Two of these mark the ends of a robot elbow's travel: 1000 a year. Each stands in the iron elbow housing, square to a flat face, and a lug on the neighbouring link swings against it.

- The lug touches between 15 and 25 mm from the housing's face.
- It presses with 10.1 kN when the drive pushes at its peak. The pin must not fold.
- In a run-in at full speed about 300 J arrive. The pin may then be spoilt, the housing not.
- A polyurethane sleeve, 30 mm outside and 25 mm long, covers the free end. Its wall must be about 6 mm.
- The housing can take a blind hole up to 33 mm deep, reamed to suit.
- A spoilt pin is replaced on site, from the front.

The pin is a fuse, so it should be soft and tough. I turn it from S235 bar, which bends a long way before it breaks. Hardened steel would pass the blow on to the housing or snap.

The sleeve's wall allows 18 mm at the most. At 20 mm from the face the drive's peak bends the pin with 10.1 kN × 20 mm = 202 N m. A full plastic hinge needs 225 MPa × 18³ / 6 = 219 N m, so it holds, though its outer fibres yield. A 16 mm pin would fold at 160 N m, even with 235 MPa.

Bent by 50°, the hinge takes 219 × 0.87 = 191 J. Hardening and the sleeve must take the rest, which a test has to show.

It is a plain cylinder, 32 mm in the hole and 25 outside, chamfered at both ends. At 17.96 mm it leaves 0.04 mm for retaining compound, and a bent pin can be twisted out cold once its sleeve is off, if the compound is a medium-strength one. At about 8 MPa that holds it with 8 MPa × π × 18 mm × 32 mm × 9 mm = 130 N m, and the pin itself twists at about 200 N m. A strong compound of 25 MPa must not be used: it holds with 407 N m and lets go only at about 250 °C, and one of the holes lies 6 mm under the clip of a motor's leads.

The model, in CadQuery:

```python
"""Stop pin. It is set in medium-strength retaining compound, and twisted out when it has bent."""

import cadquery as cq

FIT = 0.04  # off the diameter of a spigot
LEAD = 0.5  # lead-in of seats and spigots

PEG = 18
PEG_LENGTH = 25
PEG_SOCKET = 32

result = (
    cq.Workplane("XY", origin=(0, 0, -PEG_SOCKET))
    .circle((PEG - FIT) / 2)
    .extrude(PEG_SOCKET + PEG_LENGTH)
    .faces("<Z or >Z")
    .edges()
    .chamfer(LEAD)
)
```
